Side plate for a three-step stair up to a service platform, on the handrail side.

- Datum: floor level, at the front of the first step.
- Steps: rise 170, going 273. Tread tops at 170, 340 and 510; the treads end against this plate's inner face.
- Six 50 mm square cross bars butt on the inner face, two per step, centred 28 and 190 behind each step's front. Their tops lie 3 below the tread tops.
- Platform leg: 50 mm square tube, from 819 to 869 behind the datum.
- Handrail post: 50 mm square tube, from 15 to 65 behind the datum, starting 167 up. It needs side support at its foot.
- Foot bracket: upright face centred 10 behind the datum, up to 76 above the floor.
- Load: one person, 1,500 N, standing at this end of any tread.
- Keep clear of an uneven floor. 20 a year.

The plate works as a beam between the foot bracket and the platform leg, about 834 apart. Its weakest place is the inner corner behind the first step, where it is 130 high. With 1,500 N on the second step's front bar, the bracket carries about 977 N, and the moment at that corner is 977 x 0.263 = 257 N m. In 3 mm S235 the modulus is 3 x 130² / 6 = 8,450 mm³, so the stress is 30 MPa. Thicker plate would only add weight.

The upper edge follows the treads, level with their tops, and so closes their ends. The lower edge is straight, 40 above the floor. That clears bumps and still overlaps the bracket by 36 for welding. At the rear the plate runs across the leg's full 50.

At the front a tab 70 wide rises 70 above the first tread. It covers the post's whole width and 73 of its height, which gives the post a sideways hold at its foot.

The profile is cut by laser, with corners rounded by 3.

CAD program (CadQuery, mm):

```python
"""Right stringer. x runs to the rear, with the first step's front at x = -5; y runs up from the floor, and z outward from the inner face."""

import cadquery as cq

THICK = 3
STAIR_Y = -5
GOING = 273
RISE = 170
DECK_Y = (STAIR_Y + 3 * GOING, 2225)
STRINGER_Z = 40
B = 50
gusset = True

steps = [(STAIR_Y + (k + n) * GOING + B * (k + n == 3), (k + 1) * RISE) for k in range(3) for n in (0, 1)]
if gusset:
    steps[:1] = [(STAIR_Y, RISE + 70), (STAIR_Y + 70, RISE + 70), (STAIR_Y + 70, RISE)]

result = (
    cq.Workplane("XY")
    .polyline([(STAIR_Y, STRINGER_Z), *steps, (DECK_Y[0] + B, STRINGER_Z)])
    .close()
    .extrude(THICK)
    .edges("|Z")
    .fillet(3)
)
```
